Every 375 mm bay of an indoor switchgear lineup has a wiring duct on its roof and a low-voltage room in front of it, and one lid must close both from above with no gap over 2.5 mm (IP3X); 2,400 are needed a year. In mm, with X from the bay's left edge, Y back from the inner face of the room's front cover and Z up from the lid's supports, the front wall's flange has screw pilots at X70/305 Y107, and the duct's rear wall has M6 threads at X12/363 Y423.5 and its outer face at Y466.5. The front cover is 364 wide inside, its sides reach back to Y118.5 and its top edge is at Z1.5; it comes off for service, and its two M4 screws, at X70/305 Z−33.5, must find their threads in the lid.

The lid has two widths, because its front part sits inside the cover and its rear part meets the next bay's lid. In front it is 361 mm wide, 1.5 mm clear of the cover on each side. Just behind the cover's sides it widens to 373 mm, which leaves 2 mm between neighbouring lids, inside the 2.5 mm limit.

It is 1.52 mm DC01, punched, folded and powder coated, with the threads masked. The front edge turns down 48 mm, so that the cover's screws, 35 mm below the top, have 13 mm of sheet under them. The sheet alone would hold two turns of M4. Collars drawn 1.4 mm out of it make 2.9 mm of thread, or four turns, which suits screws that are undone for service. Clearance holes of 4.5 mm over the front wall and 6.6 mm over the duct's wall take the lid's own screws.

The part in OpenSCAD (millimetres):

```openscad
// Duct lid. Roofs the wiring duct and the low voltage room; the cover is screwed to its front flange.
// Drawn in the lineup's coordinates: the cover's inner face, Y0 in the brief, lies at y = -98.48,
// and the lid's supports, Z0 in the brief, at z = 1678.48.

$fn = 96;
eps = 0.01;

SKIN = 1.52;
WALL = 1.9;
CLEAR_4 = 4.5;
CLEAR_6 = 6.6;
COLLAR_D = 4;
COLLAR_H = 1.4;
BAY = 375;
MID = BAY / 2;
TOP = 1680;
FRAME_Y = 20;  // rear edges of the cover's sides
FACE_Y = -100;  // front of the cover
WALL_Y = FRAME_Y + WALL;
DUCT_Y = 368;
DUCT_SCREW_Y = 325;
DUCT_SCREW_X = 12;
LID_Z = TOP - SKIN;
COVER_W = 367;
COVER_SCREW_U = 117.5;
COVER_SCREW_Z = 1645;
PANEL_Y = FACE_Y + SKIN;
FLANGE_H = 48;

function about(centre, width) = [centre - width / 2, centre + width / 2];

function both_sides(width, x) = [x, width - x];

function arc(centre, r, from, to, steps = $fn / 4) =
    [for (i = [0:steps]) let (a = from + (to - from) * i / steps)
        centre + r * [cos(a), sin(a)]];

// Section of the front sheet and its flange, in y and z; inner radius SKIN.
module bent() {
    bend = [PANEL_Y + 2 * SKIN, TOP - 2 * SKIN];
    back = FRAME_Y + 1 + eps;
    polygon(concat(
        [[PANEL_Y, TOP - FLANGE_H]],
        arc(bend, 2 * SKIN, 180, 90),
        [[back, TOP], [back, LID_Z]],
        arc(bend, SKIN, 90, 180),
        [[PANEL_Y + SKIN, TOP - FLANGE_H]]
    ));
}

module tray() {
    width = COVER_W - 4 * SKIN;
    translate([MID - width / 2, 0, 0])
        rotate([90, 0, 90])
            linear_extrude(width)
                bent();
}

// Holes down through the lid.
module holes(xs, y, d) {
    for (x = xs)
        translate([x, y, LID_Z - eps])
            cylinder(d = d, h = SKIN + 2 * eps);
}

// Places children on the back of the flange, with z toward +y.
module cover_seats() {
    for (x = about(MID, 2 * COVER_SCREW_U))
        translate([x, PANEL_Y + SKIN, COVER_SCREW_Z])
            rotate([-90, 0, 0])
                children();
}

difference() {
    union() {
        tray();
        translate([1, FRAME_Y + 1, LID_Z])
            cube([BAY - 2, DUCT_Y - FRAME_Y - 1, SKIN]);

        // Tapped collars that are drawn out of the flange
        cover_seats()
            translate([0, 0, -SKIN / 2])
                cylinder(d = COLLAR_D + SKIN, h = COLLAR_H + SKIN / 2);
    }
    holes(both_sides(BAY, DUCT_SCREW_X), DUCT_SCREW_Y, CLEAR_6);
    holes(about(MID, 2 * COVER_SCREW_U), WALL_Y - 13, CLEAR_4);
    cover_seats()
        cylinder(d = COLLAR_D, h = 8, center = true);
}
```
